- Keeps a sliding piece from falling out of the back of a toy claw's frame. One sits on each rail.
- Datum: centre of the key that carries it; x along the rail, "inboard" toward the slider.
- Key: a tenon 12 mm along x and 3 mm thick comes through from the front. Its shoulders hold the plate 0.4 mm off the rail. The plate must stay on without glue against about 25 N (an estimate).
- Slider: its edge runs 6.0 mm inboard. At rest it reaches from x = −31.4 to 37.6, and it moves 23.2 mm toward −x.
- As far forward as x = 30, moving links pass no nearer than 17 mm inboard; a rubber band passes 5.8 mm outboard. Neither may be touched.
- A child presses it on by hand.
- 20,000 a year, one design for left and right.

A flat plate does it, laser-cut from the claw's 3 mm plywood so that its slot can be matched to the sheet.

It is 47.5 × 18 mm, set off-centre on the key. The inboard edge is 13.1 mm from the key, so it laps 7.1 mm over the slider and stays clear of the links. The outboard edge is at 4.9 mm, 0.9 mm short of the band. With the slider fully back, 38 mm of the plate's length still covers it. The outline is symmetrical along the rail, so the same plate, turned round, fits the other side.

The slot does the holding. It is 0.08 mm under the tenon in length and in width, and 0.3 mm under it between facing nibs, so that each nib bites 0.15 mm: one in each end, and two pairs in the long sides. The end nibs meet cut edges, so they grip even when the sheet is a little thin.

CAD program (build123d, mm):

```python
"""Rear guide plate. Origin in the middle of the key's slot; inboard is -y.

On its way from the front, the key passes slots with nibs in their ends only, so the tenon comes unscored to the side nibs here.
"""

from build123d import *

T = 3  # basswood plywood, for every wooden piece; set it to each batch's gauged thickness, and all fits follow
PRESS = 0.08  # slots and slits are this much under what they grip
NIB_PRESS = 0.3  # and this much at their nibs, more than the scatter of laser and sheet together
NIB_R, NIB_PITCH = 8, 3
KEY_Y = 42.7
TENON_W = 12
PLATE_L, PLATE_W, PLATE_R, PLATE_Y = 47.5, 18, 4, 38.6


def gripping_slot(length, nibs):
    """A slot along x that grips a sheet on edge, with a pair of crush nibs at each x of nibs."""
    nib_y = (T - NIB_PRESS) / 2 + NIB_R
    with BuildSketch() as slot:
        Rectangle(length, T - PRESS)
        for x in nibs:
            with Locations((x, nib_y), (x, -nib_y)):
                Circle(NIB_R, mode=Mode.SUBTRACT)
    return slot.sketch


def key_slot(width, side_nibs=()):
    """For a stem of that width. The nib in each end grips cut edge on cut edge, whatever the sheet's thickness."""
    sides = gripping_slot(width - PRESS, side_nibs)
    end_nib = (width - NIB_PRESS) / 2 + NIB_R
    with BuildSketch() as slot:
        add(sides)
        with Locations((-end_nib, 0), (end_nib, 0)):
            Circle(NIB_R, mode=Mode.SUBTRACT)
    return slot.sketch


slot = key_slot(TENON_W, (-NIB_PITCH, NIB_PITCH))

with BuildPart() as plate:
    with BuildSketch():
        with Locations((0, PLATE_Y - KEY_Y)):
            RectangleRounded(PLATE_L, PLATE_W, PLATE_R)
        add(slot, mode=Mode.SUBTRACT)
    extrude(amount=T)

result = plate.part
```
